- Holds a heavy toroidal coil in a plastic case, one at each end, and takes up the tolerance between them.
- Coil: 0.4 kg. Its end face is flat between 21.65 and 31.35 mm from the axis and rounds away beyond.
- Case: a flat floor, 1.3 mm from the coil's end once the case is screwed shut.
- Load: 15 g shocks in any direction, shared by the two ends.
- Assembly: the coil is laid in by hand, with no time for a cure.
- Needed: 200,000 a year.

A cured resin is ruled out by the assembly time, so the pad is a ring of closed-cell foam tape with adhesive on both faces. It bonds coil to case as soon as the liner is peeled.

The ring runs from 43.5 to 62.5 mm in diameter, which keeps it just inside the coil's flat face. Its area is about 1,580 mm². A 15 g shock gives 0.4 x 9.81 x 15 = 59 N, or 0.02 MPa of shear over both pads.

The foam is 2 mm thick and the closed gap 1.3 mm, so it is squeezed by 35%. That leaves it pressing when the coil comes out a little short, and room to give when it is long. A plain flat ring can be cut on a steel-rule die.

The part in CadQuery (millimetres):

```python
"""Pad. Foam tape, adhesive on both faces: it bonds the coil to a shell."""

import cadquery as cq

CORE_BORE = 43.5
CORE_OD = 62.5
PAD_T = 2  # drawn free; the coil squeezes it by 35%

result = (
    cq.Workplane("XY")
    .circle(CORE_OD / 2)
    .circle(CORE_BORE / 2)
    .extrude(-PAD_T)
)
```
